- Closes the outer end of a carrying handle and spreads the clamping force of its end screw.
- Datum: floor of the recess that it sits in.
- Recess: 20.2 mm diameter and 4 mm deep, in an aluminium post. A 5.5 mm hole runs through its middle.
- Screw: M5, ISO 10642, head 11.2 mm at 90 degrees. It pulls a bar up against the far side of the post and must not stand proud.
- Hands, sleeves and cleaning cloths brush past it.
- Four per product, 400 a year.

The recess gives a 20 mm disc with 0.2 mm to spare. I make it 4.5 mm thick, so it stands 0.5 mm out of the post, and a 0.5 mm chamfer takes off exactly that edge. Cloths then have nothing to catch on.

The M5 head needs a countersink 2.85 mm deep. That leaves 1.65 mm of straight 5.5 mm hole below it, so the screw presses on a full cone and not on a thin edge.

Aluminium matches the post, and the disc is turned, drilled and countersunk from bar in one chucking, then parted off. Tumbling removes the burrs. It needs no flats or key, since the screw can turn in it without harm.

The part in OpenSCAD (millimetres):

```openscad
// Handle cap.

$fn = 96;

THREAD = 5;
CLEAR = 5.5;  // clearance hole
SINK = 2.24;  // head of an ISO 10642 screw, in diameters
BAR_D = 20;
CAP_T = 4.5;
CHAMFER = 0.5;
eps = 0.01;

// 90 degree countersunk hole, going down from the origin
module countersink(thread, depth) {
    r = CLEAR / 2;
    head_r = SINK * thread / 2;
    rotate_extrude()
        polygon([
            [0, -depth - eps],
            [r, -depth - eps],
            [r, r - head_r],
            [head_r + eps, eps],
            [0, eps]
        ]);
}

difference() {
    rotate_extrude()
        polygon([
            [0, 0],
            [BAR_D / 2, 0],
            [BAR_D / 2, CAP_T - CHAMFER],
            [BAR_D / 2 - CHAMFER, CAP_T],
            [0, CAP_T]
        ]);
    translate([0, 0, CAP_T])
        countersink(THREAD, CAP_T);
}
```
